The forearm of a robot is turned by a hollow reducer, whose input needs a spur wheel that runs at half the speed of the motor's 45-tooth pinion; an idler of module 2, 20° and 18 mm width lies between them, its centre 150 mm from the wheel's. The reducer's input shaft is 78 mm across with a 57 mm bore and has six M6 threads on a 68 mm circle in its end, and a cable tube of 55 mm passes through at another speed. The wheel runs in oil at up to 950 rpm, bears 120 N m in both directions and must add no noticeable play, for 150 robots a year.

Half the pinion's speed means 90 teeth: 180 mm pitch diameter, which with the idler's 120 mm gives the 150 mm centre distance. The width matches the idler's 18 mm.

At 120 N m the teeth bear 1.3 kN, which bends them little. Wear and play decide the material. 16MnCr5 is turned and hobbed soft, case-hardened, then ground on flanks and pilot, which removes the distortion of hardening.

A recess 78 mm across and 4 mm deep fits over the shaft's end and centres the wheel, so the screws only clamp. Six M6 screws of class 12.9, at about 13 kN each, hold 6 × 13,000 × 0.12 × 0.034 = 318 N m by friction. No key is needed, and so there is no key play.

The 57 mm bore clears the cable tube by 1 mm all round. The wheel is a plain disc without a hub.

The part in build123d (millimetres):

```python
"""Axis 4 wheel."""

import math
from typing import NamedTuple
from build123d import *

WAYS = {"+X": (1, 0, 0), "-X": (-1, 0, 0), "+Y": (0, 1, 0), "-Y": (0, -1, 0), "+Z": (0, 0, 1), "-Z": (0, 0, -1)}


class Level(NamedTuple):
    """A flat face: the way it looks and its coordinate. Points on it are (y, z), (x, z) or (x, y)."""

    way: str
    at: float

    @property
    def normal(self):
        return Vector(WAYS[self.way])

    @property
    def plane(self):
        return {"X": Plane.YZ.offset(self.at), "Y": Plane.XZ.offset(-self.at), "Z": Plane.XY.offset(self.at)}[self.way[1]]

    @property
    def back(self):
        return Level(("-" if self.way[0] == "+" else "+") + self.way[1], self.at)

    def raised(self, by):
        return Level(self.way, self.at + (by if self.way[0] == "+" else -by))

    def point(self, u=0, v=0):
        return self.plane.from_local_coords((u, v, 0))

    def spot(self, u=0, v=0, turn=0):
        """A place on the face: z stands out of it, and x is turned from u toward v."""
        across = self.point(*polar(1, turn)) - self.point()
        return Plane(self.point(u, v), x_dir=across, z_dir=self.normal).location

    def spots(self, points):
        return [self.spot(*point) for point in points]


class Holes(NamedTuple):
    """Like holes from one face. kind: drill, blind (an oil way), tap, ream, sink (flat floor), seat (a fit, with a lead-in) or groove (for an O-ring)."""

    kind: str
    level: Level
    points: list
    d: float
    depth: float
    rough: float = 0  # the diameter that is open before this cut
    fine: float = 0  # a fine thread's pitch

    @property
    def pitch(self):
        return self.fine or PITCH[self.d]


class Reducer(NamedTuple):
    flange_d: float
    body_d: float
    carrier_d: float
    input_d: float
    width: float
    flange_from: float  # both flange faces, measured back from the output face
    flange_to: float
    case_bolts: tuple  # circle, count, thread
    out_bolts: tuple
    ratio: float
    rated: float
    kg: float
    through: bool = False  # its output is bolted through, from the input side


class Gear(NamedTuple):
    module: float
    teeth: int
    width: float
    shift: float = 0

    @property
    def pitch_r(self):
        return self.module * self.teeth / 2

    @property
    def tip_r(self):
        return self.pitch_r + self.module * (1 + self.shift)


def polar(radius, angle, about=(0, 0)):
    return (about[0] + radius * math.cos(math.radians(angle)), about[1] + radius * math.sin(math.radians(angle)))


def ring(circle, count, about=(0, 0), turn=0):
    """A bolt circle whose first hole lies half a step from the x axis, plus any turn."""
    return [polar(circle / 2, turn + 360 * (k + 0.5) / count, about) for k in range(count)]


def both(value, about=0):
    return (about - value, about + value)


def heading(start, end):
    return math.degrees(math.atan2(end[1] - start[1], end[0] - start[0]))


PITCH = {3: 0.5, 4: 0.7, 5: 0.8, 6: 1, 8: 1.25, 10: 1.5, 12: 1.75, 16: 2, 20: 2.5, 24: 3}
CLEAR = {3: 3.2, 4: 4.5, 5: 5.5, 6: 6.6, 8: 9, 10: 11, 12: 13.5, 16: 17.5, 20: 22, 24: 26}
LEAD_IN = 0.8
PILOT_DEEP = 4
BACKLASH = 0.06  # modules
REDUCER_4 = Reducer(252, 204, 168, 78, 76, 22, 46, (230, 16, 10), (130, 12, 10), 33.6, 1400, 19.5, through=True)
WHEEL_4 = Gear(2, 90, 18)
WHEEL_4_BOLTS = ring(68, 6)
INPUT_4_BORE = 57
GROUND = Level("+Z", 0)


def broken(profile):
    """A turned profile (r, z), in which a third number is that corner's chamfer."""
    points = []
    for before, corner, after in zip(profile[-1:] + profile[:-1], profile, profile[1:] + profile[:1]):
        points += [polar(corner[2], heading(corner, other), corner) for other in (before, after)] if len(corner) > 2 else [corner]
    return [(round(r, 6), round(z, 6)) for r, z in points]


def turned(profile, at=Location(), blend=0):
    """A profile (r, z) revolved about the z axis of a place; blend rounds its shallow corners."""
    plane, points = Plane(at), broken(profile)
    turns = [abs((heading(b, c) - heading(a, b) + 180) % 360 - 180) for a, b, c in zip(points[-1:] + points[:-1], points, points[1:] + points[:1])]
    shallow = [point for point, turn in zip(points, turns) if 2 < turn < 80 and point in profile]
    with BuildPart() as part:
        with BuildSketch(Plane(plane.origin, x_dir=plane.x_dir, z_dir=-plane.y_dir)) as sketch:
            Polygon(*points, align=None)
            if blend:
                fillet([v for v in sketch.vertices() if any(math.dist((v.X, v.Y), point) < 1e-4 for point in shallow)], blend)
        revolve(axis=Axis(plane.origin, plane.z_dir))
    return part.part


def cut(*sets):
    """Cuts holes into the piece being built. A thread's core hole runs three pitches deeper."""
    for holes in sets:
        r = holes.d / 2
        wall = [(r, 0), (r, -holes.depth)]
        if holes.kind == "tap":
            core = r - holes.pitch / 2
            wall += [(core, -holes.depth), (core, -holes.depth - 3 * holes.pitch)]
        if holes.kind == "seat":
            wall = [(r + LEAD_IN, 0), (r, -LEAD_IN), wall[1]]
        inner = holes.rough / 2 if holes.kind == "groove" else 0
        tip = 0.3 * holes.d if holes.kind == "blind" else 0
        with Locations(holes.level.spots(holes.points)):
            add(turned([(inner, 0), *wall, (inner, wall[-1][1] - tip)]), mode=Mode.SUBTRACT)


def teeth(gear):
    """An involute gear's outline, 20 degrees, with a tooth on +x."""
    pressure = math.radians(20)
    base, root = gear.pitch_r * math.cos(pressure), gear.tip_r - 2.25 * gear.module
    half = (math.pi / 2 + 2 * gear.shift * math.tan(pressure) - BACKLASH) / gear.teeth + math.tan(pressure) - pressure
    start = max(base, root)
    radii = [start, (2 * start + gear.tip_r) / 3, gear.tip_r + 0.1]
    flank = [(r, math.degrees(half - math.tan(math.acos(base / r)) + math.acos(base / r))) for r in radii]
    step, foot = 360 / gear.teeth, flank[0][1]
    edges = []
    for middle in (k * step for k in range(gear.teeth)):
        for side in both(1):
            edges.append(Edge.make_three_point_arc(*[polar(r, middle + side * angle) for r, angle in flank]))
            if base > root:
                edges.append(Edge.make_line(polar(root, middle + side * foot), polar(base, middle + side * foot)))
        edges.append(Edge.make_line(*[polar(radii[-1], angle) for angle in both(flank[-1][1], middle)]))
        edges.append(Edge.make_line(polar(root, middle + foot), polar(root, middle + step - foot)))
    return Wire(edges)


def through(level, points, thread, thick):
    return Holes("drill", level, points, CLEAR[thread], thick)


def wheel_blank(gear, bore, pilot, high=0):
    """A wheel that is bolted to a shaft's end, centred by a recess in its upper face."""
    high, hub = high or gear.width, [(pilot / 2 + 8, gear.width), (pilot / 2 + 8, high, 0.5)] * bool(high)
    return [(bore / 2, 0, 0.5), (gear.tip_r, 0, 0.5), (gear.tip_r, gear.width, 0.5), *hub, (pilot / 2, high, LEAD_IN), (pilot / 2, high - PILOT_DEEP), (bore / 2, high - PILOT_DEEP)]


WHEEL_4_BLANK, WHEEL_4_CUTS = wheel_blank(WHEEL_4, INPUT_4_BORE, REDUCER_4.input_d), [through(GROUND.back, WHEEL_4_BOLTS, 6, WHEEL_4.width - PILOT_DEEP)]
blank = turned(WHEEL_4_BLANK)
gear = WHEEL_4
cuts = WHEEL_4_CUTS

with BuildPart() as part:
    add(blank)
    cut(*cuts)
    extrude(Face(Wire.make_circle(gear.tip_r + 2), [teeth(gear)]), gear.width, clean=False, mode=Mode.SUBTRACT)

result = part.part
```
